The open underside of a welded aluminium control box needs a stiff rim that takes the base's screws and presses a gasket evenly.

Coordinates count from the box's middle. The mouth measures 118 × 141 inside, with walls of 2 mm that end flush with the rim. The base is 2 mm thick, the gasket 1.25 when pressed. M4 × 8 screws come from below at (±53, ±64.5). A terminal strip stands on the base, from -51.5 to -39.5 in the short direction and ±52 in the long one, 12 high; the box is lowered over it. Technicians open the box now and then, outdoors. The annual need is 150.

The rim must be narrow beside the terminal strip and wide at the screws. So it is a ring 7 mm wide that grows to 13 mm at each corner.

At 7 mm its inner edge lies at 52, half a millimetre outside the strip. The corner lands start at 57.5 in the long direction, 5.5 mm past the strip's end. Together with the 2 mm wall, the gasket gets a 9 mm land.

The ring is cut from 5 mm 5052 plate, the thickness coming from the screws. After base and gasket, an M4 × 8 has 4.75 mm left: it uses nearly the whole thread and doesn't come out inside the box. The four holes are tapped M4, with at least 4 mm of metal round them. The outside is 118 × 141, to fit the mouth and be welded to its walls.

The model, in OpenSCAD:

```openscad
// Box frame. Welded into the box's mouth.

$fn = 96;
eps = 0.01;

SIDES = [-1, 1];  // left, right
SHEET = 2;
BOX = [122, 145, 68];
BOX_FRAME = [7, 5];
BOX_LAND = 13;
BOX_SCREW = [53, 64.5];

BOX_X = BOX[0] / 2 - SHEET;  // inside
BOX_Y = BOX[1] / 2 - SHEET;
thick = BOX_FRAME[1];
hole = 4;
land_radius = 4;

x = BOX_X - BOX_FRAME[0];
y = BOX_Y - BOX_FRAME[0];
land_x = BOX_X - BOX_LAND;
land_y = BOX_Y - BOX_LAND;

// The mouth, leaving a land with a rounded corner around each screw.
module opening() {
    offset(r = -land_radius) offset(delta = land_radius)
        union() {
            square([2 * land_x, 2 * y], center = true);
            square([2 * x, 2 * land_y], center = true);
        }
}

module ring() {
    difference() {
        translate([-BOX_X, -BOX_Y, 0])
            cube([2 * BOX_X, 2 * BOX_Y, thick]);
        translate([0, 0, -eps])
            linear_extrude(thick + 2 * eps)
                opening();
        for (i = SIDES, j = SIDES)
            translate([i * BOX_SCREW[0], j * BOX_SCREW[1], -eps])
                cylinder(d = hole, h = thick + 2 * eps);
    }
}

ring();
```
